A laboratory rotor, 1.6 kg when loaded, is lifted by gloved fingertips at its centre. The same part clamps the rotor's 3 mm aluminium floor to the hub beneath. All heights are from the floor's upper face.

Requirements:
- Hub spigot, standing up through the floor: M22 × 1 from 2.5 to 13 mm, with a 15 mm bore.
- Clamp the floor with 5 kN for good. The hub supports it out to 58 mm diameter, and it bends at that edge, so press near there.
- Two pins lie flush in 4.3 mm holes on a 36 mm circle; keep off them.
- The machine's knob, with a 10 mm screw and a 30 mm face, passes down the centre and presses on top with 1 kN. It seats at most 33 mm up.
- Any space above the spigot must rinse out through the bore.
- Solvent vapour at 80 °C, ethanol, autoclave at 121 °C.
- Yearly need: 400.

A permanent 5 kN clamp at autoclave heat would make a plastic knob creep, so this is 6061-T6, turned from bar and black anodised. Seat and thread are cut in one chucking, so the seat is square to the thread.

The flange is 58 mm across, like the support below. A recess 44 mm wide and 1 mm deep moves the pressure out to the edge and clears the pin holes, which end at 40.3 mm.

The socket is 16 mm deep, 3 mm more than the spigot's height, and that gap opens into the 15 mm bore for rinsing. A relief 2.5 mm wide ends the thread, and the wall around it is still 3.3 mm thick.

For the fingers, a 38 mm head overhangs a 29 mm waist by 4.5 mm, with 11 mm between flange and head. Chamfers of 2 mm fill the waist's corners, so they wipe clean. The flat top, 25 mm up, takes the knob's whole outer edge.

The part in build123d (millimetres):

```python
"""Grip. Waisted knob that lifts the rotor, and the nut that clamps the dish. Origin on its underside."""

from build123d import *

FLANGE_D, FLANGE_H = 58, 8
WAIST_D = 29
WAIST_CHAMFER = 2
HEAD_D, HEAD_H = 38, 6
GRIP_H = 25
BORE = 15  # passes the machine's 10 mm screw
CHAMFER = 1
EDGE = 0.5
RECESS_D, RECESS_H = 44, 1  # the flange squeezes the dish at its edge, where the floor bends
SOCKET_H = 16  # ends 3 over the spigot, so that the gap rinses and drains
THREAD_D = 22
RELIEF_W = 2.5
UNDERCUT_D = 22.4

neck = GRIP_H - HEAD_H
with BuildPart() as grip:
    with BuildSketch(Plane.XZ) as section:
        Polygon((RECESS_D / 2, 0), (FLANGE_D / 2, 0), (FLANGE_D / 2, FLANGE_H), (WAIST_D / 2, FLANGE_H),
                (WAIST_D / 2, neck), (HEAD_D / 2, neck), (HEAD_D / 2, GRIP_H), (BORE / 2, GRIP_H),
                (BORE / 2, SOCKET_H), (UNDERCUT_D / 2, SOCKET_H), (UNDERCUT_D / 2, SOCKET_H - RELIEF_W),
                (THREAD_D / 2, SOCKET_H - RELIEF_W), (THREAD_D / 2, RECESS_H), (RECESS_D / 2, RECESS_H), align=None)
        chamfer([v for v in section.vertices() if v.X == WAIST_D / 2], WAIST_CHAMFER)
        chamfer([v for v in section.vertices() if (v.X, v.Y) in ((FLANGE_D / 2, FLANGE_H), (BORE / 2, GRIP_H))], CHAMFER)
        chamfer([v for v in section.vertices() if v.X == HEAD_D / 2 or (v.X, v.Y) in ((FLANGE_D / 2, 0), (THREAD_D / 2, RECESS_H))], EDGE)
    revolve()

result = grip.part
```
